Above a steriliser's hot lid sit an electric actuator, rated for 85 °C, and a touchscreen. A flat layer of insulation has to lie between, over the lock's mechanism. 300 a year.

Heights are from the top of the lid's ribs, angles anticlockwise from above:
- The ribs form a circle from radius 221 to 233 and carry the layer. The actuator's underside is at height 15.
- A 38 mm hub turns in the middle and rises through the layer.
- A fixed 16 mm post rises at radius 213, at 98°.
- A moving 16 mm post rises at radius 72 and swings from -24° to 41°. It must not rub.
- Screw heads of the mechanism move 5.5 mm below the ribs' tops.
- The lid below reaches 138 °C.
- The lid swings open to 80°, and the layer must stay in its place.
- The layer is put on from above after the mechanism is built, before the actuator.

What is wanted is a light, heatproof sheet with holes for whatever passes through it. Glass-fibre felt bears 138 °C easily, and a cutting die makes the outline and all openings in one stroke.

The felt is 12 mm thick, which leaves 3 mm of air under the actuator. Its radius of 233 mm brings it to the ribs' outer edge, so it rests on their full 12 mm width. Silicone adhesive, good for 250 °C, bonds it to the ribs, as it would otherwise slide against the moving post when the lid swings open.

The openings are no larger than the motion needs, since each one lets warm air up. The hub has a 44 mm hole, 3 mm clear all round. The swinging post has a curved slot 22 mm wide, also 3 mm clear on each side, over its 65° of travel. The fixed post does not move, so its hole is 15.5 mm and the felt grips it.

Two things remain to be tested: that the felt does not sag onto the screw heads 5.5 mm below, and that the actuator stays under 85 °C.

The model, in CadQuery:

```python
"""Blanket."""

from math import cos, radians, sin
import cadquery as cq

RIB_IN, RIB_T = 221, 12  # inner radius and width of the ribs that carry the blanket
RIB_OUT = RIB_IN + RIB_T
THROW = 65
WHEEL_ARM = 72
ARM_ANGLE = -24
HUB_D = 38
POST_D = 16
RAM_R = RIB_IN - POST_D / 2
RAM_ANGLE = 98
BLANKET_T = 12


def polar(r, angle):
    return r * cos(radians(angle)), r * sin(radians(angle))


slot_in = WHEEL_ARM - (POST_D + 6) / 2
slot_out = WHEEL_ARM + (POST_D + 6) / 2
arm_mid, arm_end = ARM_ANGLE + THROW / 2, ARM_ANGLE + THROW

swing = (
    cq.Workplane("XY")
    .moveTo(*polar(slot_in, ARM_ANGLE))
    .threePointArc(polar(slot_in, arm_mid), polar(slot_in, arm_end))
    .tangentArcPoint(polar(slot_out, arm_end), relative=False)
    .threePointArc(polar(slot_out, arm_mid), polar(slot_out, ARM_ANGLE))
    .tangentArcPoint(polar(slot_in, ARM_ANGLE), relative=False)
    .close()
    .extrude(BLANKET_T)
)

blanket = (
    cq.Workplane("XY")
    .circle(RIB_OUT)
    .circle(HUB_D / 2 + 3)
    .pushPoints([polar(RAM_R, RAM_ANGLE)])
    .circle((POST_D - 0.5) / 2)
    .extrude(BLANKET_T)
    .cut(swing)
)

result = blanket
```
